- Closes the top of a valve drive's housing, to keep fingers and dust off gears and switches. It is taken off for adjustment.
- Datum: the housing's front edge, x 0, and its shaft axis, y 0.
- Housing rim: flat and L-shaped. From x 0 to 65 it spans y −70 to 70; from x 65 to 89 it spans y −70 to 7. Outer corners have a 1.5 mm radius.
- M3 threads, 7.5 mm deep, at (4, −66), (85, −66), (4, 3), (85, 3), (4, 66) and (61, 66). Washers 8 mm across are used.
- The highest part inside stays 1.3 mm below the rim.
- No working load, no pressure, no seal. Air to 40 °C.
- 400 a year, to match a painted housing.

Nothing inside reaches the rim, so the cover can be a flat sheet with no bends. I use 2 mm 5052 aluminium, laser cut. The outline and the holes then come from one program and need no tool.

It follows the housing's outline, with the same 1.5 mm outer corners. The inner corner has a 3 mm radius.

The six holes are 3.8 mm for M3 screws. That takes up the spread between cut holes and tapped ones, and the 8 mm washers still cover them. From hole to edge 2.1 mm of metal remains, about the sheet's own thickness, which is enough for a clean cut.

Tumbling takes off the burr, so that the powder coat holds at the edges.

The model, in CadQuery:

```python
"""Cover."""

import cadquery as cq

HOUSING_L = 89
HOUSING_W = 140
HOUSING_R = 1.5
MOTOR_FACE = 65
STEP_Y = 7
SIDE = HOUSING_W / 2
COVER_T, COVER_NOOK, INSET = 2, 3, 4
COVER_HOLE = 3.8


def ell(front, motor_face, end, side, step):
    return [(front, -side), (end, -side), (end, step), (motor_face, step), (motor_face, side), (front, side)]


OUTLINE = ell(0, MOTOR_FACE, HOUSING_L, SIDE, STEP_Y)
COVER_SCREWS = [(x, y) for y, end in ((INSET - SIDE, HOUSING_L), (STEP_Y - INSET, HOUSING_L), (SIDE - INSET, MOTOR_FACE))
                for x in (INSET, end - INSET)]

cover = (
    cq.Workplane("XY")
    .polyline(OUTLINE)
    .close()
    .extrude(COVER_T)
    .edges("|Z and (<X or >X or >Y)")
    .fillet(HOUSING_R)
    .edges("|Z")
    .edges(cq.selectors.NearestToPointSelector((MOTOR_FACE, STEP_Y, COVER_T / 2)))
    .fillet(COVER_NOOK)
    .faces(">Z")
    .workplane(origin=(0, 0, COVER_T))
    .pushPoints(COVER_SCREWS)
    .hole(COVER_HOLE)
)

result = cover
```
